When a probe's feed screw pushes, it tries to drive its two ball bearings backwards out of their housing. Something has to keep them in.

Datum: the bearings' rear face, flush with the housing's end.
- Bearings: type 6000, 26 outside and 10 bore. The inner rings turn.
- Housing: four M4 threads on a 52 circle. The screws also clamp four motor posts, 8 across, behind your part.
- Shaft coupling: 14.6 across for the first 3.5 behind the datum, then 20. It turns.
- A sealed tube of 78 bore surrounds everything.

The push is 500 N. The space is dry. We build 12 a year.

The 500 N must go from the outer ring to four screws without touching anything that turns. A flat ring does it, laser-cut from 3 mm 6061-T6 sheet.

Its 21 bore leaves a 2.5 lip over the 26 outer ring. It clears the inner ring, and also the coupling's 20 body if that sits a little further forward.

The outside is 66. That puts 7 of metal beyond the screws' centres, seats the posts fully and leaves 6 to the tube all round. Four 4.5 holes match the housing.

Each screw holds 125 N, about 14 from where the bearing presses. Over some 20 mm of width, the sheet sees 125 × 14 / (20 × 3² / 6) = 58 MPa, well within this alloy.

CAD program (CadQuery, mm):

```python
"""Bearing retainer."""

import cadquery as cq

CLEAR = {3: 3.4, 4: 4.5, 5: 5.5, 6: 6.6, 8: 9}
POST_PCD = 52
MOUNT_T = 3


def mount_disc(bore):
    return (
        cq.Workplane("XY")
        .circle(POST_PCD / 2 + 7)
        .circle(bore / 2)
        .extrude(MOUNT_T)
        .faces(">Z")
        .workplane(origin=(0, 0, MOUNT_T))
        .polarArray(POST_PCD / 2, 0, 360, 4)
        .hole(CLEAR[4])
    )


result = mount_disc(21)
```
